This housing guides the jaws of an air gripper, 1,000 a year. Datum: middle of its joint face; angles from the port side; mm.
- Lower housing: 74 round, flats at 34 on 0° and the jaw angles; mouth 42 × 7 deep, O-ring cord 1.5. M4 screws enter 8.5 at radius 28, jaw angles ±21°. Dowel 4, 4 high, radius 29.5, 100°. Switch slots (throat 5.2, inside 6.5) continue to z 9.6.
- Piston stops at z −4.5; stem 12.465, X-ring 12.42 × 1.78.
- Wedge: 7.5 high, arms 9 wide to radius 19; underside at z 9.9 to 18.8, 7.7 for assembly.
- Jaws at 60, 180, 300°: foot 16.455 × 7.055, neck 9.35, sole z 14.92. Each bears 30 N m about its travel.
- At 0, 120, 240°: M5 mounting bolts, radius 29.5; M3 cover screws, radius 14.6, top z 26.5.
- Two M8 × 1 side ports, for air at 0.5 bar and for grease.

The jaw moment decides the material. Between shoulder and sole it acts over about 14 mm, so 30 N m puts 2.1 kN on one slot lip. The lips are 4.5 mm thick and the side walls 6 mm at their narrowest. Root corners of R0.5 still concentrate the stress, so I use 7075-T6 and would proof-test this load.

Spigot and stem guide are turned in one chucking, which keeps the stem true to the cylinder. The three T-slots are milled in one clamping, so the jaws share one height and centre. Hard anodising gives them a running surface.

The guide is 12.2 mm long, with the X-ring's groove in it. Above it, a 20 mm chamber with three 9.6 mm pockets lets the wedge drop in from the top. Its floor at z 7.7 gives the assembly position.

Three scallops, 12.5 mm deep, give the mounting bolts a ledge between the arms. The price is 0.65 mm of wall between a port thread and the open bolt seat, still to be tested with air at 0.5 bar and with grease.

CAD program (build123d, mm):

```python
"""Upper housing. Its origin is the middle of the joint face."""

from math import cos, radians, sin, tan
from build123d import *

BODY_D = 74
FLAT_R = 34
UPPER_H = 26.5
EDGE = 0.3
JAW_ANGLES = (300, 60, 180)
SCALLOP_ANGLES = (0, 120, 240)
FLAT_ANGLES = (0, *JAW_ANGLES)
SCALLOP_R = 38
SCALLOP_WAIST = 22.3
SCALLOP_DEPTH = 12.5
LEDGE_Z = UPPER_H - SCALLOP_DEPTH
LEDGE_EDGE_GAP = 3.2  # a ledge's chamfer ends this far from the wall
CORE = {3: 2.5, 4: 3.3, 5: 4.2, 6: 5.1, 8: 7}
DRILL_POINT = 140
THREAD_MOUTH = 0.2
REAM_STOCK = 0.2
REAM_RUNOUT = 1
MOUNT_R = 29.5
MOUNT_HOLE_D = 5.5
MOUNT_SEAT_D = 9.5
MOUNT_SEAT_DEPTH = 5
PIN_D = 4
PIN_DEPTH = 6
PIN_ANGLES = (100, 260)
SENSOR_R = 28.2
SENSOR_D = 6.5
SENSOR_THROAT = 5.2
SENSOR_LIP = 3.5
SENSOR_SLOT_H = 4.5  # from the lips to two ledges, which are squared out of the round floor for the switch to lie on
SENSOR_EDGE = 0.15
SENSOR_END_Z = 9.6
PORT_Y = 9.4
PORT_M = 8
PORT_THREAD = 7.5
PLUG_Z = 9.2
DUCT_D = 2.5
PLUG_DUCT_END = 8.5  # sealing air and grease to the wedge chamber
RISER_X = 24  # the core holes of the side ports end at this x, without their drill points
PORT_DRILLED = FLAT_R - RISER_X
MOUTH_D = 42  # of the lower housing, for the spigot
SPIGOT_D = MOUTH_D - 0.1  # the hard coats take half of this play
SPIGOT_H = 4.5
SPIGOT_GROOVE_D = 39.6
SPIGOT_GROOVE_Z = -2.3
RING_GROOVE_W = 2  # for O-rings of 1.5 cord
GUIDE_D = 12.5
STEM_GROOVE_D = 15.6  # for an X-ring AS568-014: squeezed 13 %, and closed in by 2.5 % round its outside
STEM_GROOVE_W = 2.2
STEM_GROOVE_Z = -1.3
SCREW_M = 4
SCREW_R = 28
SCREW_ANGLES = [jaw + side for jaw in JAW_ANGLES for side in (-21, 21)]
SCREW_THREAD = 10
SCREW_DRILLED = 12.2
DOWEL_L = 10
DOWEL_ANGLE = PIN_ANGLES[0]
DOWEL_SLIP_D = 4.02  # F7, in the upper housing
DOWEL_SLIP_DEPTH = DOWEL_L - PIN_DEPTH + 0.5
NECK_W = 9.6
NECK_H = 4.5
FOOT_W = 16.5
FOOT_H = 7.1
ROOT_R = 0.5  # in the four corners of the foot, and in those of the hooks and their slots
SLOT_Z = UPPER_H - NECK_H - FOOT_H
CHAMBER_D = 20
POCKET_END = 21.5  # room for a hook under each T-slot
POCKET_CORNER = 3.5
HOOK_STOP = 0.3  # so far the sunk hook stands over the jaw's sole
COVER_SCREW_R = 14.6
COVER_M = 3
COVER_THREAD = 6.5
COVER_DRILLED = 8.5
HEAD_RELIEF_D = 5.1  # the screws' heads reach through the cover
WEDGE_H = 7.5
CHAMBER_Z = SLOT_Z + HOOK_STOP - WEDGE_H  # the floor of its chamber, over the joint face
FROM_START = (Align.MIN, Align.CENTER)
FROM_BELOW = (Align.CENTER, Align.MIN)
HANGING = (Align.CENTER, Align.CENTER, Align.MAX)


def polar(radius, angle):
    return radius * cos(radians(angle)), radius * sin(radians(angle))


def facing(angle, radius, z=0):
    """An upright plane at that radius which looks outward; its y is the body's z."""
    return Plane(origin=(*polar(radius, angle), z), x_dir=(*polar(1, angle + 90), 0), z_dir=(*polar(1, angle), 0))


def underside(points, z=0):
    """Places on a face that looks down."""
    return [Location((x, y, z), (180, 0, 0)) for x, y in points]


def drill(d, depth):
    """A blind hole with its drill point, as a tool to subtract; it runs from z = 0 down."""
    with BuildPart(mode=Mode.PRIVATE) as hole:
        with BuildSketch(Plane.XZ):
            Polygon((0, 0), (0, -depth - d / 2 / tan(radians(DRILL_POINT / 2))), (d / 2, -depth), (d / 2, 0), align=None)
        revolve(axis=Axis.Z)
    return hole.part


def tapped(m, thread, drilled):
    """A blind tapped hole, as a tool to subtract."""
    with BuildPart(mode=Mode.PRIVATE) as hole:
        add(drill(CORE[m], drilled))
        Cylinder(m / 2, thread, align=HANGING)
        Cone(m / 2, m / 2 + THREAD_MOUTH, THREAD_MOUTH, align=HANGING)
    return hole.part


def pin_hole(d=PIN_D, depth=PIN_DEPTH):
    """A blind reamed hole for a dowel pin, as a tool to subtract."""
    with BuildPart(mode=Mode.PRIVATE) as hole:
        add(drill(PIN_D - REAM_STOCK, depth + REAM_RUNOUT))
        Cylinder(d / 2, depth, align=HANGING)
        Cone(d / 2, d / 2 + EDGE, EDGE, align=HANGING)
    return hole.part


def body_outline():
    with BuildSketch(mode=Mode.PRIVATE) as outline:
        Circle(BODY_D / 2)
        with Locations([Rot(0, 0, a) * Pos(FLAT_R, 0) for a in FLAT_ANGLES]):
            Rectangle(BODY_D, BODY_D, align=FROM_START, mode=Mode.SUBTRACT)
    return outline.sketch


def arms_outline():
    """Three arms, with scallops between them."""
    with BuildSketch(mode=Mode.PRIVATE) as outline:
        add(body_outline())
        with PolarLocations(SCALLOP_WAIST + SCALLOP_R, 3):
            Circle(SCALLOP_R, mode=Mode.SUBTRACT)
        chamfer(outline.vertices(), EDGE)
    return outline.sketch


def mouth_edges(housing, width):
    """The edges of the openings of that width in the flats under the jaws."""
    flats = [facing(angle, FLAT_R) for angle in JAW_ANGLES]
    return [edge for edge in housing.edges() for flat in flats
            if all(abs(p.Z) < 0.001 and abs(p.X) < width / 2 + EDGE for p in map(flat.to_local_coords, edge.positions([0, 0.5, 1])))]


def sensor_grooves():
    with BuildSketch(mode=Mode.PRIVATE) as grooves:
        with PolarLocations(SENSOR_R, 3, JAW_ANGLES[0]):
            Circle(SENSOR_D / 2)
            Rectangle(BODY_D / 2 - SENSOR_R, SENSOR_THROAT, align=FROM_START)
        with PolarLocations(FLAT_R - SENSOR_LIP - SENSOR_SLOT_H, 3, JAW_ANGLES[0]):
            Rectangle(SENSOR_SLOT_H, SENSOR_D, align=FROM_START)
    return grooves.sketch


MOUNT_HOLES = [polar(MOUNT_R, a) for a in SCALLOP_ANGLES]
SCREW_HOLES = [polar(SCREW_R, a) for a in SCREW_ANGLES]
DOWEL_HOLE = polar(MOUNT_R, DOWEL_ANGLE)
COVER_HOLES = [polar(COVER_SCREW_R, a) for a in SCALLOP_ANGLES]

with BuildPart() as housing:
    extrude(body_outline(), amount=LEDGE_Z)
    chamfer(housing.edges().filter_by(Plane.XY), EDGE)
    # the arms, on a part of the ledge that has no chamfer
    with BuildSketch(Plane.XY.offset(LEDGE_Z - EDGE)):
        add(body_outline())
        with PolarLocations(SCALLOP_WAIST + SCALLOP_R, 3):
            Circle(SCALLOP_R - LEDGE_EDGE_GAP, mode=Mode.SUBTRACT)
    extrude(amount=EDGE)
    with BuildSketch(Plane.XY.offset(LEDGE_Z)):
        add(arms_outline())
    extrude(amount=SCALLOP_DEPTH)
    chamfer(housing.edges().group_by(Axis.Z)[-1], EDGE)
    # spigot with its O-ring groove
    with BuildSketch(Plane.XZ):
        Polygon((0, 0), (0, -SPIGOT_H), (SPIGOT_D / 2 - EDGE, -SPIGOT_H), (SPIGOT_D / 2, EDGE - SPIGOT_H), (SPIGOT_D / 2, 0), align=None)
        with Locations((SPIGOT_GROOVE_D / 2, SPIGOT_GROOVE_Z)):
            Rectangle(SPIGOT_D, RING_GROOVE_W, align=FROM_START, mode=Mode.SUBTRACT)
    revolve(axis=Axis.Z)
    # stem guide with its seal groove, and the wedge chamber
    with BuildSketch(Plane.XZ):
        Polygon((0, -SPIGOT_H), (GUIDE_D / 2 + EDGE, -SPIGOT_H), (GUIDE_D / 2, EDGE - SPIGOT_H), (GUIDE_D / 2, CHAMBER_Z - EDGE),
                (GUIDE_D / 2 + EDGE, CHAMBER_Z), (CHAMBER_D / 2, CHAMBER_Z), (CHAMBER_D / 2, UPPER_H), (0, UPPER_H), align=None)
        with Locations((0, STEM_GROOVE_Z)):
            Rectangle(STEM_GROOVE_D / 2, STEM_GROOVE_W, align=FROM_START)
    revolve(axis=Axis.Z, mode=Mode.SUBTRACT)
    with BuildSketch(Plane.XY.offset(CHAMBER_Z)):
        with PolarLocations(0, 3, JAW_ANGLES[0]):
            RectangleRounded(POCKET_END, NECK_W, POCKET_CORNER, align=FROM_START)
    extrude(amount=UPPER_H, mode=Mode.SUBTRACT)
    # T-slots
    for angle in JAW_ANGLES:
        with BuildSketch(facing(angle, 0, SLOT_Z)):
            RectangleRounded(FOOT_W, FOOT_H, ROOT_R, align=FROM_BELOW)
            Rectangle(NECK_W, FOOT_H + NECK_H, align=FROM_BELOW)
        extrude(amount=BODY_D / 2, mode=Mode.SUBTRACT)
    chamfer(mouth_edges(housing, FOOT_W), EDGE)
    # sensor grooves, which end in ball-ended pockets
    extrude(sensor_grooves(), amount=SENSOR_END_Z, mode=Mode.SUBTRACT)
    for angle in JAW_ANGLES:
        with BuildSketch(Plane.XY.offset(SENSOR_END_Z).rotated((0, 0, angle))):
            with Locations((SENSOR_R + SENSOR_D, 0)):
                SlotCenterToCenter(2 * SENSOR_D, SENSOR_D)
            split(bisect_by=Plane.XZ)
        revolve(axis=Axis((0, 0, SENSOR_END_Z), (*polar(1, angle), 0)), mode=Mode.SUBTRACT)
        with Locations(facing(angle, FLAT_R, SENSOR_END_Z)):
            Hole(SENSOR_D / 2, SENSOR_LIP + SENSOR_SLOT_H)
    chamfer(mouth_edges(housing, SENSOR_D), SENSOR_EDGE)
    # mounting holes; the seat on the port side opens through the flat
    with Locations([(x, y, LEDGE_Z) for x, y in MOUNT_HOLES]):
        CounterBoreHole(MOUNT_HOLE_D / 2, MOUNT_SEAT_D / 2, MOUNT_SEAT_DEPTH)
    with BuildSketch(Plane.XY.offset(LEDGE_Z)):
        with Locations(MOUNT_HOLES[0]):
            Rectangle(MOUNT_SEAT_D, MOUNT_SEAT_D, align=FROM_START)
    extrude(amount=-MOUNT_SEAT_DEPTH, mode=Mode.SUBTRACT)
    chamfer(housing.edges().sort_by_distance((FLAT_R, 0, LEDGE_Z - MOUNT_SEAT_DEPTH))[0], EDGE)
    # housing screws and dowel
    with Locations(underside(SCREW_HOLES)):
        add(tapped(SCREW_M, SCREW_THREAD, SCREW_DRILLED), mode=Mode.SUBTRACT)
    with Locations(underside([DOWEL_HOLE])):
        add(pin_hole(DOWEL_SLIP_D, DOWEL_SLIP_DEPTH), mode=Mode.SUBTRACT)
    # cover screws
    with Locations([(x, y, UPPER_H) for x, y in COVER_HOLES]):
        add(tapped(COVER_M, COVER_THREAD, COVER_DRILLED), mode=Mode.SUBTRACT)
        CounterSinkHole(COVER_M / 2, HEAD_RELIEF_D / 2, COVER_THREAD, 90)
    # ports for sealing air and grease
    with Locations(facing(0, FLAT_R, PLUG_Z)), Locations((-PORT_Y, 0), (PORT_Y, 0)):
        add(tapped(PORT_M, PORT_THREAD, PORT_DRILLED), mode=Mode.SUBTRACT)
        add(drill(DUCT_D, FLAT_R - PLUG_DUCT_END), mode=Mode.SUBTRACT)

result = housing.part
```
